A 2.75 kg seawater pump stands on this part, which is screwed to the flat floor of a boat locker. Positions are in mm from the floor point below the pump's axis at the motor's front face: X to the right seen from the inlet, Y rearward, Z up.

- **Motor feet:** four, 13 mm across, resting at Z = 17.5, at X = -48 and 23, Y = 9 and 49. Each has an M4 insert, 6 mm deep, open downward.
- **Floor:** four 5 mm screws in a pattern of your choice, driven straight down past the motor, which spans X = -68 to 43.
- **Room:** at most 165 mm wide. Ahead of Y = -30 the pump's screw bosses hang down to Z = 14.
- **Load:** fitters lean on the outlet with 150 N downward at Y = -59.
- **Environment:** salt bilge water, up to 45 C.
- **Quantity:** 20,000 a year.

The base has to lift the motor's feet 17.5 mm off the floor and hold them when someone leans on an outlet well ahead of them. It is moulded in PP-GF30, which bilge water does not corrode.

The load acts 68 mm ahead of the front feet, and the feet are 40 mm apart. The rear pair is therefore pulled up with 150 x 68/40 = 255 N, and the front pair pressed down with 405 N. A hollow pedestal, 96 x 58 mm, puts walls close to all four screws. Its 2.5 mm deck must be load-tested. A gusset on each side stands 3 mm ahead of the front feet's line and braces the walls there.

The 147 x 101 mm plate reaches forward to Y = -43, so the load overhangs it by only 16 mm. Its 5.5 mm holes, 127 x 70 mm apart, lie clear of the motor for a screwdriver.

The pedestal is open below, which keeps its walls at 2.5 mm and leaves 15 mm for the M4 heads. A 7.5 mm lip runs along the right edge.

CAD program (FreeCAD, mm):

```python
"""Base."""

from math import radians, tan
import FreeCAD as App
import Part
from FreeCAD import Vector

WALL = 3
DRAFT = 0.6
BLOCK_LEFT = 68
BLOCK_R = 43  # how far the motor reaches to the right of the pump's axis
FEET = [(x, y) for x in (-48, 23) for y in (9, 49)]
TIE_HOLE = 4.5
BASE_W, BASE_L, BASE_T, BASE_Y, BASE_LIP = 147, 101, 2.5, 7.5, 7.5
BASE_X = (BLOCK_R - BLOCK_LEFT) / 2
DECK_W, DECK_L, DECK_H, DECK_Y = 96, 58, 17.5, 28.5
GUSSET_L, GUSSET_Y = 23, 6
MOUNT_PITCH, MOUNT_HOLE = (127, 70), 5.5
UP = Vector(0, 0, 1)


def lean(depth, angle=DRAFT):
    """How far a drafted wall leans over its depth."""
    return depth * tan(radians(angle))


def drafted_block(x, y, width, length, height, radius):
    """A block on z = 0 with round corners and walls that lean inwards by 1 degree."""
    top_radius = radius - lean(height, 1)
    dx, dy = width / 2 - radius, length / 2 - radius
    # side, corner radius and height at each point of the drafted profiles
    profile = [
        (-1, radius, 0), (1, radius, 0), (1, top_radius, height),
        (-1, top_radius, height), (-1, radius, 0),
    ]
    along_x = Part.Face(Part.makePolygon(
        [Vector(x - dx, y + side * (dy + r), z) for side, r, z in profile]
    )).extrude(Vector(2 * dx, 0, 0))
    along_y = Part.Face(Part.makePolygon(
        [Vector(x + side * (dx + r), y - dy, z) for side, r, z in profile]
    )).extrude(Vector(0, 2 * dy, 0))
    # round corners
    corners = []
    for i, (sx, sy) in enumerate([(1, 1), (-1, 1), (-1, -1), (1, -1)]):
        centre = Vector(x + sx * dx, y + sy * dy, 0)
        corner = Part.makeCone(radius, top_radius, height, centre, UP, 90)
        corner.rotate(centre, UP, 90 * i)
        corners.append(corner)
    return along_x.multiFuse([along_y] + corners).removeSplitter()


def rectangle(x, y, z, width, length):
    """A closed rectangular wire centred on x, y."""
    x0, x1 = x - width / 2, x + width / 2
    y0, y1 = y - length / 2, y + length / 2
    return Part.makePolygon([
        Vector(x0, y0, z), Vector(x1, y0, z), Vector(x1, y1, z),
        Vector(x0, y1, z), Vector(x0, y0, z),
    ])


def base_hollow():
    return drafted_block(
        BASE_X, DECK_Y, DECK_W - 2 * BASE_T, DECK_L - 2 * BASE_T, DECK_H - BASE_T, 1
    )


def hole(x, y, radius):
    return Part.makeCylinder(radius, DECK_H + 2, Vector(x, y, -1))


# a gusset on each side of the pedestal
gusset = Part.makeLoft([
    rectangle(BASE_X, GUSSET_Y, BASE_T, DECK_W + 2 * GUSSET_L, BASE_T),
    rectangle(BASE_X, GUSSET_Y, DECK_H, DECK_W, BASE_T - 2 * lean(DECK_H)),
], True, True)

# plate, lip and pedestal
plate = drafted_block(BASE_X, BASE_Y, BASE_W, BASE_L, BASE_T, 1)
lip = drafted_block(
    BASE_X + (BASE_W - BASE_T) / 2, BASE_Y, BASE_T, BASE_L, BASE_LIP, 1
)
pedestal = drafted_block(BASE_X, DECK_Y, DECK_W, DECK_L, DECK_H, WALL)

base = gusset.fuse(plate).removeSplitter()
base = base.fuse(lip).removeSplitter()
base = base.fuse(pedestal).removeSplitter()
base = base.cut(base_hollow())

for x, y in FEET:
    base = base.cut(hole(x, y, TIE_HOLE / 2))
for sx in (-0.5, 0.5):
    for sy in (-0.5, 0.5):
        base = base.cut(hole(
            BASE_X + sx * MOUNT_PITCH[0], BASE_Y + sy * MOUNT_PITCH[1], MOUNT_HOLE / 2
        ))

result = base.removeSplitter()
Part.show(result)
```
